- The middle of a post that hangs a pallet gripper under a robot's tool flange.
- It joins two steel discs whose facing sides are 182 mm apart. Each disc has a spigot 4 mm high, turned to suit this piece. Datum: the upper disc's face and the post's axis.
- Six M10 screws hold the upper disc to the robot. Their heads, 16 mm across, lie on a 125 mm circle and are driven from below, past this piece.
- Gripper and pallet weigh up to 180 kg together. In a crash stop of the robot's waist they push sideways with about 4 kN, 500 mm below the datum.
- The tool drive twists the post with up to 1,230 N m.
- Dusty hall, 5 to 40 °C.
- 200 a year.

A crash stop governs this piece: 4 kN × 0.5 m = 2 kN m of bending at the upper end. Twist comes second, and the hanging weight hardly counts.

A round tube suits both, as the push can come from any side. I take 83 mm outside with an 8 mm wall, in S235. Its modulus is 32 cm³, so bending gives 62 MPa and the twist adds 19 MPa of shear. That leaves the welds at its ends well inside what mild steel bears.

The outside also has to leave the screws free. The heads' inner edges lie 54.5 mm from the axis and the tube's surface 41.5 mm, which leaves 13 mm for the driver and the weld.

The tube is sawn square to 182 mm. Its 67 mm bore stays as rolled and centres it on the discs for welding.

The model, in CadQuery:

```python
"""Post tube. z = 0 is its upper end, against the upper disc's face, and z points down."""

import cadquery as cq

POST_LENGTH = 223
POST_TUBE = 83
POST_WALL = 8
POST_HEAD = 26
POST_FOOT = 15

result = (
    cq.Workplane("XY")
    .circle(POST_TUBE / 2)
    .circle(POST_TUBE / 2 - POST_WALL)
    .extrude(POST_LENGTH - POST_HEAD - POST_FOOT)
)
```
